- Holds two parallel faces 57 mm apart on an underwater crawler. Half of them space a track's side plate from the chassis wall; the others stand under the pump and the electrical box.
- First end, datum face: either a 3 mm wall with a 7 mm hole and an M6 lock nut behind it, or an M6 thread 14 mm deep in aluminium.
- Second end, 57 mm away: takes an M6 screw that enters by up to 13 mm.
- Beside the track it also carries a plastic rail. Half the crawler's weight, shared by two posts, gives 190 N across the middle.
- It must be possible to hold it with a spanner while the nut is tightened.
- Fresh water; 640 a year.

One piece has to suit both kinds of seat, so it gets an M6 stud at one end and an M6 thread at the other. The stud is 12 mm long: enough for the wall and a lock nut, and short of the bottom of the 14 mm thread. The female thread is 16 mm deep for a screw that enters by 13.

The side load decides the diameter. 190 N at 28.5 mm gives 5.4 N m at the wall. A 20 mm body, 19 mm across its chamfered face, holds about 3,000 N x 19 mm / 8 = 7.1 N m before the joint opens.

It is turned from stainless bright bar. A 2 mm relief at the stud's root lets the shoulder seat flat. Two flats, 17 mm across and 8 mm long, lie at the threaded end, where a spanner reaches them.

The part in build123d (millimetres):

```python
"""Standoff."""

from build123d import *

PITCH = {3: 0.5, 4: 0.7, 5: 0.8, 6: 1, 8: 1.25, 10: 1.5}  # ISO coarse threads
STANDOFF_D, STANDOFF, STANDOFF_STUD, STANDOFF_FLATS = 20, 57, 12, (17, 8)
UNDER = (Align.CENTER, Align.CENTER, Align.MAX)


def up(z):
    return Pos(0, 0, z)


def outline(*corners, plane=Plane.XY):
    """A sketch through corners (u, v); "C1" or "R5" after a corner chamfers or rounds it."""
    with BuildSketch(plane) as sketch:
        Polygon(*[corner[:2] for corner in corners], align=None)
        for u, v, *edge in corners:
            if edge:
                (chamfer if edge[0][0] == "C" else fillet)(sketch.vertices().sort_by_distance((u, v, 0))[0], float(edge[0][1:]))
    return sketch.sketch


def half_section(*corners):
    """Half the section of a round piece, through corners (diameter, z)."""
    return outline(*[(d / 2, *rest) for d, *rest in corners], plane=Plane.XZ)


def groove(d, floor, start, width):
    """The corners of a groove in the diameter d."""
    return (d, start), (floor, start), (floor, start + width), (d, start + width)


def drilled(d, depth):
    Cylinder(d / 2, depth, align=UNDER, mode=Mode.SUBTRACT)


def tapped(size, depth):
    """A blind thread, drilled three pitches deeper."""
    drilled(size, depth)
    drilled(round(size - PITCH[size], 1), depth + 3 * PITCH[size])


with BuildPart() as part:
    revolve(half_section((0, -STANDOFF_STUD), (6, -STANDOFF_STUD, "C0.8"), *groove(6, 4.6, -2, 2)[:3], (STANDOFF_D, 0, "C0.5"), (STANDOFF_D, STANDOFF, "C0.5"), (0, STANDOFF)), Axis.Z)
    with Locations(up(STANDOFF)):
        tapped(6, 16)
        with GridLocations(STANDOFF_FLATS[0] + 10, 0, 2, 1):
            Box(10, STANDOFF_D, STANDOFF_FLATS[1], align=UNDER, mode=Mode.SUBTRACT)

result = part.part
```
